Behind the motor in a robot's wrist sits a round aluminium cap, 62 mm across, on a milled face. The joint between them must keep out juice and wash water; please design its gasket. 200 a year.

The motor's pocket opens in that face: 43 mm square with 6 mm corners, centred on the cap. On one side a lead groove 16 mm wide carries on to 26.5 mm from the centre. The motor ends 2 mm inside the face, and nothing may hang over its pocket. Four M3 screws sit on a 54 mm circle, turned 22.5 degrees from the pocket's sides.

The wrist swings fast, and the cap is rarely opened.

There is little land to seal on. At the pocket's corners only 3 mm is left inside the 62 mm circle, and beyond the lead groove 4.5 mm. The gasket therefore uses all of it: its outside equals the cap's, and its window equals the pocket with its groove, so nothing hangs over the motor.

Both faces are metal and stiff, so solid NBR works, and a narrow strip of it holds its shape where foam would tear. At 1 mm thick, it is pressed to about 0.85 mm.

The four 3.4 mm holes keep it centred on its screws. The pattern repeats every quarter turn, so the groove's side has to be watched when it is fitted. Laser cutting from sheet handles the thin webs beside the holes, about 1.5 mm, without a die.

The part in build123d (millimetres):

```python
"""Wrist gasket."""

import math
from collections import namedtuple
from build123d import *

CLEAR = {3: 3.4, 4: 4.5, 5: 5.5}
SINK = {3: 6, 4: 8, 5: 9.5}
GASKET_T = 1
TWIST_D = 62
WRIST_POCKET = (43, 6)
WRIST_GROOVE = (16, 5)
WRIST_CAP_PCD = 54


def level(z):
    """A face at z that looks up."""
    return Pos(0, 0, z)


def polar(r, angle):
    return r * math.cos(math.radians(angle)), r * math.sin(math.radians(angle))


def ring(pcd, n, start=0):
    return [polar(pcd / 2, start + 360 * k / n) for k in range(n)]


Holes = namedtuple("Holes", "face spots d depth kind blind sink pitch", defaults=("drill", False, None, None))


def clear(face, spots, m, depth, sunk=0):
    return Holes(face, spots, CLEAR[m], depth, sink=(SINK[m], sunk) if sunk else None)


def pilot(holes):
    """Diameter and depth of the drill that goes before a tap or reamer."""
    if holes.kind == "tap":
        return round(holes.d - holes.pitch, 2), holes.depth + 3 * holes.pitch
    return (round(holes.d - 0.2, 1), holes.depth + 1) if holes.kind == "ream" else (holes.d, holes.depth)


def outline(points, plane=Plane.XY):
    """A face through points; a third number rounds that corner, or chamfers it if it is negative."""
    with BuildSketch(plane) as sketch:
        Polygon(*[p[:2] for p in points], align=None)
        for u, v, size in (p for p in points if len(p) == 3):
            corner = sketch.vertices().sort_by_distance((u, v, 0))[0]
            fillet(corner, size) if size > 0 else chamfer(corner, -size)
    return sketch.sketch


def disc(d):
    with BuildSketch() as sketch:
        Circle(d / 2)
    return sketch.sketch


def oblong(wide, high, r=None):
    """A rectangle with round corners, or with round ends."""
    with BuildSketch() as sketch:
        RectangleRounded(wide, high, r) if r else SlotOverall(wide, high)
    return sketch.sketch


def spin(profile, at=Location(), mode=Mode.ADD):
    """Revolves a profile of (radius, z) about the z of a frame."""
    revolve(at * outline(profile, Plane.XZ), Axis(at.position, at.z_axis.direction), mode=mode)


def prism(sketch, z0, z1, at=Location(), mode=Mode.ADD):
    """Extrudes a sketch from z0 to z1 of a frame."""
    extrude(at * level(z0) * sketch, amount=z1 - z0, dir=at.z_axis.direction, mode=mode)


def pocket(sketch, z0, z1, at=Location()):
    prism(sketch, z0, z1, at, Mode.SUBTRACT)


def drill(*patterns):
    """Cuts patterns of holes into the part that is being built."""
    for holes in patterns:
        r, (core, deep) = holes.d / 2, pilot(holes)
        mouth = [(0, holes.sink[1]), (holes.sink[0] / 2, holes.sink[1]), (holes.sink[0] / 2, 0)] if holes.sink else [(0, 0)]
        floor = [(core / 2, -holes.depth), (core / 2, -deep), (0, -deep - 0.18 * core)] if holes.blind else [(0, -holes.depth)]
        with BuildPart(mode=Mode.PRIVATE) as bit:
            spin([*mouth, (r, 0), (r, -holes.depth), *floor])
        add([holes.face * Pos(x, y) * bit.part for x, y in holes.spots], mode=Mode.SUBTRACT)


def flat_piece(sketch, thickness, *patterns, window=None):
    with BuildPart() as piece:
        prism(sketch, 0, thickness)
        if window:
            pocket(window, 0, thickness)
        drill(*patterns)
    return piece.part


TAIL_SPOTS = ring(WRIST_CAP_PCD, 4, 22.5)


def lead_groove():
    wide, deep = WRIST_GROOVE
    return Pos(0, (WRIST_POCKET[0] - wide) / 2 + deep) * oblong(wide, wide, 5.5)


def wrist_pocket():
    """Milled room for the wrist's motor, with a groove for its outlet and leads."""
    with BuildSketch() as sketch:
        RectangleRounded(WRIST_POCKET[0], *WRIST_POCKET)
        add(lead_groove())
    return sketch.sketch


sketch = disc(TWIST_D)
window = wrist_pocket()
spots = TAIL_SPOTS
m = 3

result = flat_piece(sketch, GASKET_T, clear(level(GASKET_T), spots, m, GASKET_T), window=window)
```
